One piston has to drive three gripper jaws, 120 degrees apart, and this part links them: 10 mm of travel along the axis must move each jaw 8 mm outward, and pull it back. Heights run from the piston rod's end face, with the jaws closed. The rod is 16 mm across, with an 11 H7 socket 4.5 mm deep and an M6 thread below it for a 20 mm socket-head screw; each jaw has a T groove 13 mm wide and 3.5 mm deep behind 3.5 mm lips with a 6.8 mm gap, its floor sloping inward at 38.7° through radius 24.5 at height 3.5; the housing leaves a 26 mm bore with 12 mm wide side pockets to radius 31, and a cover closes it at height 20.5. The piston pushes with up to 2,182 N and pulls with 2,041 N, on grease, in 1,000 grippers a year.

Both directions of force pass through small sliding faces, so the part is 16MnCr5, case-hardened, ground and phosphated. A turned blank gives the spigot and bolt seat true to each other; the arms and ramps are then milled on an indexer.

It is 10 mm thick, which leaves 0.5 mm under the cover after the full stroke. Three arms, 11.5 mm wide, reach radius 25. Each ends in a T head 3.45 mm thick, so the wedge has 0.05 mm of play, on a 6 mm stem that clears the lips. The 15 mm radii between the arms fill the waist out to about radius 9, enough to cover the rod's end.

A round spigot, 11 mm across and 4 mm long, centres the cam without fixing its angle, so the jaws alone set that. The counterbore is 6.2 mm deep and sinks the 6 mm screw head, with 3.8 mm of steel left above the rod's face to clamp.

The model, in FreeCAD:

```python
"""Cam."""

import math

import FreeCAD as App
import Part
from FreeCAD import Vector

JAWS = 3
JAW_STROKE = 8
PISTON_STROKE = 10
WEDGE = math.degrees(math.atan2(JAW_STROKE, PISTON_STROKE))  # ramps to the axis
EDGE, LEAD = 0.3, 0.5
WALL_Z, WALL_T = 33.5, 6.5  # inner wall
CAM_FLOOR = WALL_Z + WALL_T
CAM_T, CAM_GAP = 10, 0.5
CAM_Z = CAM_FLOOR + CAM_GAP
ARM_R, ARM_W, WAIST_R = 25, 11.5, 15
SPIGOT_D = 11
SPIGOT_L = 4
SPIGOT_PLAY = 0.012  # to the middle of g6, in the socket of H7
SPIGOT_RELIEF_D, SPIGOT_RELIEF_W = 10.5, 1  # grinding relief
CAM_HOLE, COUNTERBORE_D, COUNTERBORE_DEPTH = 6.4, 11, 6.2  # for the M6 bolt
RAMP_R = 24.5  # where the closed jaw's ramp meets the slot's floor
HEAD_T, LIP_T, STEM_W = 3.5, 3.5, 6
WEDGE_PLAY, WEDGE_CLEAR = 0.05, 0.3
SLOT_Z = 44
FOOT_W = 24
SPIGOT_OD = SPIGOT_D - SPIGOT_PLAY
CAM_RAMP = (RAMP_R, 0, SLOT_Z - CAM_Z)  # the point of the closed jaw's ramp at RAMP_R, from the cam's origin
Z_AXIS = Vector(0, 0, 1)


def wedge_plane(origin):
    """The plane of the wedge's section: x square to the ramp and outward, y across the jaw."""
    return App.Placement(Vector(*origin), App.Rotation(Vector(0, 1, 0), -WEDGE))


def wedge_bar(x, length, width):
    """A bar along the ramp, its section starting at x and centred across the jaw."""
    return Part.makeBox(length, width, 2 * ARM_R, Vector(x, -width / 2, -ARM_R))


def cam_plan():
    half_step = math.radians(180 / JAWS)
    w = ARM_W / 2
    waist_centre = (w + WAIST_R) / math.sin(half_step)
    waist_x = waist_centre * math.cos(half_step)  # where the waist's arc runs into the arm's side
    waist_mid = waist_centre - WAIST_R
    edges = []
    for i in range(JAWS):
        turn = App.Rotation(Z_AXIS, i * 360 / JAWS)
        next_turn = App.Rotation(Z_AXIS, (i + 1) % JAWS * 360 / JAWS)
        a = turn.multVec(Vector(waist_x, -w, 0))
        b = turn.multVec(Vector(ARM_R, -w, 0))
        c = turn.multVec(Vector(ARM_R, w, 0))
        d = turn.multVec(Vector(waist_x, w, 0))
        mid = turn.multVec(Vector(waist_mid * math.cos(half_step), waist_mid * math.sin(half_step), 0))
        end = next_turn.multVec(Vector(waist_x, -w, 0))
        edges += [Part.LineSegment(p, q).toShape() for p, q in ((a, b), (b, c), (c, d))]
        edges.append(Part.Arc(d, mid, end).toShape())
    return Part.Face(Part.Wire(edges))


# z from the face that lies on the rod's end
r, relief = SPIGOT_OD / 2, SPIGOT_RELIEF_D / 2
spigot = [
    Part.makeCylinder(relief, SPIGOT_RELIEF_W, Vector(0, 0, -SPIGOT_RELIEF_W)),
    Part.makeCylinder(r, SPIGOT_L - LEAD - SPIGOT_RELIEF_W, Vector(0, 0, LEAD - SPIGOT_L)),
    Part.makeCone(r - LEAD, r, LEAD, Vector(0, 0, -SPIGOT_L)),
]

section_x = -HEAD_T - LIP_T - WEDGE_CLEAR
head_t = HEAD_T - WEDGE_PLAY
ramp = wedge_bar(section_x, ARM_R, FOOT_W)
ramp = ramp.cut(wedge_bar(section_x, HEAD_T + LIP_T, STEM_W))
ramp = ramp.cut(wedge_bar(-WEDGE_PLAY / 2 - head_t, head_t, FOOT_W))
ramp = ramp.transformed(wedge_plane(CAM_RAMP).toMatrix())

cam = cam_plan().extrude(Vector(0, 0, CAM_T))
cam = cam.makeChamfer(LEAD, [e for e in cam.Edges if abs(e.CenterOfMass.z) < 1e-6])
for i in range(JAWS):
    cam = cam.cut(ramp.rotated(Vector(0, 0, 0), Z_AXIS, i * 360 / JAWS))
cam = cam.multiFuse(spigot).removeSplitter()
cam = cam.cut(Part.makeCylinder(CAM_HOLE / 2, CAM_T + SPIGOT_L + 2, Vector(0, 0, -SPIGOT_L - 1)))
cam = cam.cut(Part.makeCylinder(COUNTERBORE_D / 2, COUNTERBORE_DEPTH, Vector(0, 0, CAM_T - COUNTERBORE_DEPTH)))
cam = cam.cut(Part.makeCone(COUNTERBORE_D / 2, COUNTERBORE_D / 2 + EDGE, EDGE, Vector(0, 0, CAM_T - EDGE)))

result = cam.removeSplitter()
Part.show(result)
```
